This shaft links motor, brake and reducer in an oil-filled robot joint. Distances run rearward from the front face of the front ball bearing.

- Bearings: two 6801 (12 × 21 × 5), at 0 to 5 and 23 to 28.
- Rotor: bore 14, from 6.5 to 21.5, bonded.
- Reducer input: hub about 21 long in front, bonded, bore 10 with a flat 4.4 from the axis, rear end at −0.5. On the larger joints it ends at −1.5 and a 1 mm shim fills in.
- Brake hub: bore 8 with a flat 3.4 from the axis, from 29.5 to 37.
- An encoder rod of 3 mm runs right through the middle and turns separately. A bush 4.5 outside, 3 long, steadies it at the shaft's rear end.
- A magnet sits behind, at 42.5.

Torque reaches 1.28 N m from the motor and 1.1 N m at the brake, speed 1500 rpm. We need 32 a year.

A stepped hollow shaft, 53 mm long, turned from 316 bar. Stainless won't rust if a seal lets sea water into the oil, and 32 a year is lathe work.

The diameters climb from both ends to the rotor seat, so every part slides on from its own side. A shoulder at 5 mm locates the front bearing, one at 23 mm the rear bearing, and a 1 mm collar, 16 mm across, the rotor. A step at −0.5 mm sets the reducer's hub or its shim.

Bearing journals are 12.01 mm for a light press. The rotor and brake seats are 0.04 mm under their bores and the reducer's 0.02 mm.

The 4.5 mm bore runs through: it clears the rod and seats its bush. Milled flats, 0.6 mm deep, drive reducer and brake. The brake end is weakest. Counting only a 6.8 mm round inside the flat, 1.1 N m gives 22 MPa in shear. It stops at 38 mm, 4.5 mm short of the magnet.

The model, in CadQuery:

```python
"""Motor shaft."""

import cadquery as cq

SLIP = 0.04  # a spigot or bonded seat is this much under its bore
TIGHT = 0.01  # a ball bearing's journal, k5
CENTRE = 0.01  # half the play of the reducer's seat
ROTOR_Z = (14.5, 29.5)
SHIELD_Z = (32, 37)
BALL_BEARING = (12, 21, 5)
BALL_Z = (8, 31)
BALL_JOURNAL = BALL_BEARING[0] + TIGHT
WAVE_BORE, WAVE_Z, ROTOR_BORE, BRAKE_BORE, SHAFT_BORE, FLAT = 10, (-7, 7.5), 14, 8, 4.5, 0.6  # the wave generator's seat ends at the shaft's shoulder
BRAKE_END = 50
MOTOR_SHAFT_END = BRAKE_END - 4


def make_motor_shaft():
    """Hollow; flats drive the wave generator and the brake. z runs rearward, and the front bearing's front face is at z = 8."""
    wave, ball, rotor, brake, bore = (WAVE_BORE - 2 * CENTRE) / 2, BALL_JOURNAL / 2, (ROTOR_BORE - SLIP) / 2, (BRAKE_BORE - SLIP) / 2, SHAFT_BORE / 2
    shoulder, rear = BALL_Z[0] + BALL_BEARING[2], SHIELD_Z[1]
    shaft = (
        cq.Workplane("XZ")
        .polyline([
            (bore, WAVE_Z[0]),
            (wave - 0.4, WAVE_Z[0]), (wave, WAVE_Z[0] + 0.4),
            (wave, WAVE_Z[1]),
            (ball - 0.3, WAVE_Z[1]), (ball, WAVE_Z[1] + 0.3),
            (ball, shoulder), (rotor, shoulder),
            (rotor, ROTOR_Z[0] - 1), (8, ROTOR_Z[0] - 1), (8, ROTOR_Z[0]), (rotor, ROTOR_Z[0]),
            (rotor, BALL_Z[1] - 0.3), (rotor - 0.3, BALL_Z[1]),
            (ball, BALL_Z[1]),
            (ball, rear - 0.3), (ball - 0.3, rear),
            (brake, rear),
            (brake, MOTOR_SHAFT_END - 0.4), (brake - 0.4, MOTOR_SHAFT_END),
            (bore, MOTOR_SHAFT_END),
        ])
        .close()
        .revolve(360, (0, 0), (0, 1))
    )
    for d, (start, end) in ((WAVE_BORE, WAVE_Z), (BRAKE_BORE, (rear, MOTOR_SHAFT_END))):
        flat = cq.Workplane("XY", origin=(0, d / 2 - FLAT, start)).box(d, 2, end - start, centered=(True, False, False))
        shaft = shaft.cut(flat)
    return shaft


result = make_motor_shaft()
```
